The lower right corner of a rack unit's painted steel front holds its display and controls. Four pressed-in standoffs show there too. We want a thin facing that covers the steel and leaves the controls free; 4,000 a year, indoors.

Positions (x,z) from the front's lower left corner, mm:
- Display, 21 × 16.5 visible, at (352.5,24.5)
- Button hole, 12.3, at (373,24.5)
- Two lamps, 3.6 holes, at (344.5,37.3) and (360.5,37.3)
- Reset pinhole, 1.6, at (333.5,10)
- Network jack opening, 15.3 × 17.8, at (391.5,31.5); serial jack opening, 15.3 × 14.3, at (391.5,11.8)
- Standoffs, 4.2, at (333,38.3), (373,9), (416,9) and (408,38.3)

Around it: an outlet flange ends at x=322.6, threaded holes begin at x=435.7, breakers begin at z=44, and the steel is flat only above z=2.2.

Polycarbonate film, 0.25 mm with adhesive, covers the steel and the standoffs without getting in a finger's way. It is cut on a steel-rule die, which is cheap at 4,000 a year but dislikes tiny holes and thin webs.

The outline runs from x = 328 to 434 and from z = 2.5 to 43.7. That keeps it on flat steel and clear of the outlet, the breakers and the threaded holes. The corners have a 1.5 mm radius, so that they lift less easily.

Most openings have the sizes asked for. Two differ because of the die:
- The reset hole is 3.6 mm, like the lamps'. The 1.6 mm hole in the steel behind it still guides the pin.
- Below the serial jack only 2.2 mm of film would remain, a strip that would tear or curl. The cut-out is left open to the bottom edge.

CAD program (CadQuery, mm):

```python
"""Overlay, drawn lying flat from the front's lower left corner: y is the brief's z, and z points out of the steel."""

import cadquery as cq

WINDOW_AT, WINDOW = (352.5, 24.5), (21, 16.5)
BUTTON_AT = (373, 24.5)
BUTTON_HOLE = 12.3
LAMPS_AT, LAMP_HOLE = [(344.5, 37.3), (360.5, 37.3)], 3.6
RESET_AT = (333.5, 10)
RJ45_AT, RJ45_SIZE = (391.5, 31.5), (14.5, 17)
RJ11_AT, RJ11_SIZE = (391.5, 11.8), (14.5, 13.5)
JACK_PLAY = 0.8
OVERLAY_X, OVERLAY_Z, FILM = (328, 434), (2.5, 43.7), 0.25


def grown(size, by):
    return [s + by for s in size]


def plate(at, size, radius):
    return cq.Workplane("XY").moveTo(*at).rect(*size).extrude(FILM).edges("|Z").fillet(radius)


(x0, x1), (y0, y1) = OVERLAY_X, OVERLAY_Z
overlay = plate(((x0 + x1) / 2, (y0 + y1) / 2), (x1 - x0, y1 - y0), 1.5)

for at, size in ((WINDOW_AT, WINDOW), (RJ45_AT, grown(RJ45_SIZE, JACK_PLAY)), (RJ11_AT, grown(RJ11_SIZE, JACK_PLAY))):
    overlay = overlay.cut(plate(at, size, 0.5))

overlay = (
    overlay
    # open below the serial jack
    .moveTo(RJ11_AT[0], OVERLAY_Z[0])
    .rect(RJ11_SIZE[0] + JACK_PLAY, RJ11_SIZE[1])
    .cutBlind(FILM)
    .pushPoints([BUTTON_AT])
    .circle(BUTTON_HOLE / 2)
    .cutBlind(FILM)
    # the pinhole is as wide as the lamps
    .pushPoints([*LAMPS_AT, RESET_AT])
    .circle(LAMP_HOLE / 2)
    .cutBlind(FILM)
)

result = overlay
```
